Each fork of a pallet truck has a top plate on two upright side walls; this is one wall. A rocker with the load rollers swings on a pin between them. Positions are x along the fork and height above ground, forks lowered.

- Starts at x 38, flush with the heel plate's face towards the truck's body; a fork's inner wall lies with its flank against that plate's edge, the outer one doesn't touch it. Meets the fork's nose at x 1,098, and the top plate's underside at height 76.
- Pin of 20 mm at (728, 27). Beside the wall a tube of 32 mm diameter turns on it.
- Pin load on one wall: 13.5 kN along the fork towards the tip, and 3.1 kN upward.
- Must clear the floor by at least 10 mm.
- When the empty fork is pulled out of a pallet, boards 22 mm thick come from the heel side and must not catch.
- 1,200 a year.

The pin lies lower than a fork can run along its whole length, so the wall is a straight bar with a local lobe. I laser-cut it from 10 mm S355. The bar is 39 mm high, from 37 to 76, and only at the pin does it drop to 11 mm above the floor. That is level with the 32 mm tube beside it, so the wall costs no ground clearance of its own.

Towards the heel the lobe rises at 15°, and a bottom board lifts the fork instead of stopping it. Towards the tip it turns up steeply within 28 mm of the pin.

The pin's load is √(13.5² + 3.1²) = 13.9 kN. On 9 mm between the hole's chamfers that is 77 MPa of bearing pressure, low for S355. Only 6 mm of steel lies under the hole, but the load points forward and up, away from it. The hole is reamed in line with its partner after welding.

CAD program (CadQuery, mm):

```python
"""Side bar, lying flat: x runs along the fork, y is the height above ground, z the thickness."""

from math import radians, tan
import cadquery as cq

LEAD_IN = 0.5  # chamfer at the mouths of bores that take a pin, a bush or a spigot
FORK_TOP = 82
FORK_DEPTH = 45
FORK_T = 6
FORK_Z, FORK_UNDER = FORK_TOP - FORK_DEPTH, FORK_TOP - FORK_T
SIDE_BAR_T = 10
TAPER_X = 1098
HEEL_X = 38
ROCKER, RAMP = (728, 27), 15  # the lobe under the rocker's pin slides over a pallet's bottom boards on a ramp of this angle
PIN_D = 20
TUBE_D = 32


def make_side_bar():
    x, z = ROCKER
    r, low = TUBE_D / 2, z - TUBE_D / 2
    foot = x - r * tan(radians(RAMP / 2))
    lobe = [(foot - (FORK_Z - low) / tan(radians(RAMP)), FORK_Z, 30), (foot, low, r), (x + 17, low, 14), (x + 28, FORK_Z, 6)]
    bar = (
        cq.Workplane("XY")
        .polyline([(HEEL_X, FORK_Z), *[p[:2] for p in lobe], (TAPER_X, FORK_Z), (TAPER_X, FORK_UNDER), (HEEL_X, FORK_UNDER)])
        .close()
        .extrude(SIDE_BAR_T)
    )
    pin_bore = cq.Workplane("XY").moveTo(*ROCKER).circle(PIN_D / 2).extrude(SIDE_BAR_T)
    bar = bar.cut(pin_bore).edges("%CIRCLE").chamfer(LEAD_IN)
    for px, py, radius in lobe:
        corner = cq.selectors.NearestToPointSelector((px, py, SIDE_BAR_T / 2))
        bar = bar.edges("|Z").edges(corner).fillet(radius)
    return bar


result = make_side_bar()
```
